An outdoor 12 kV insulator is held and earthed at its middle, where a fitting must join its 30 mm glass-epoxy rod to a two-part clamp 26 mm wide with a 36 mm bore. From the clamp's middle, silicone of 38 mm diameter starts 14.5 mm to each side and must seal the rod there; both sides are injected in one shot, so the silicone has to get past the clamp's seat. We need 50,000 a year, and the clamp may not slide or turn when a hook stick loads the insulator with 150 N, square to the rod, 156 mm beyond the clamp's edge.

A pull of 150 N at 156 mm puts 150 x 0.156 = 23 N·m through this fitting, so it should hold the rod along a good length. It is 39 mm long, with a 30.1 mm bore that is crimped on the rod. Mild steel S235 is soft enough for that.

It is turned from 38 mm tube, so its two collars finish level with the silicone. Between them a 36 mm waist, 26.4 mm wide, takes the clamp with 0.4 mm of play, and its knurl stops it turning. Outside the collars, 5 mm spigots of 34 mm diameter reach under the silicone, which lies 2 mm thick over them and seals the joint.

A milled runner 8 mm wide passes from end to end, 1.7 mm deep in the waist. Through it the silicone crosses from one side to the other, and 1.25 mm of steel remains below. Zinc plating protects the sleeve.

CAD program (FreeCAD, mm):

```python
"""Centre sleeve."""

import FreeCAD as App
import Part
from FreeCAD import Vector

TRUNK_D = 38
FITTING_BORE = 30.1
END_CAP_T = 5
SEAL_D = 34
SEAL_L = 5
CENTRE_WAIST = 36
CENTRE_L = 29
RUNNER_W = 8
RUNNER_FLOOR = 16.3
SEAT_PLAY = 0.4
CLAMP_W = 26


def cylinder(diameter, bottom, top):
    return Part.makeCylinder(diameter / 2, top - bottom, Vector(0, 0, bottom))


def groove(floor, width, reach):
    """The room of a lengthwise groove on the -y side of a fitting."""
    return Part.makeBox(width, END_CAP_T, 2 * reach, Vector(-width / 2, -floor - END_CAP_T, -reach))


# Crimped on the rod; the clamp sits in its waist, drawn smooth here but to be knurled
seat, collar = (CLAMP_W + SEAT_PLAY) / 2, CENTRE_L / 2
end = collar + SEAL_L
part = cylinder(SEAL_D, -end, end).multiFuse([
    cylinder(CENTRE_WAIST, -seat, seat),
    cylinder(TRUNK_D, -collar, -seat),
    cylinder(TRUNK_D, seat, collar),
]).removeSplitter()
part = part.cut(cylinder(FITTING_BORE, -end - 1, end + 1))
part = part.cut(groove(RUNNER_FLOOR, RUNNER_W, CENTRE_L))

result = part.removeSplitter()
Part.show(result)
```
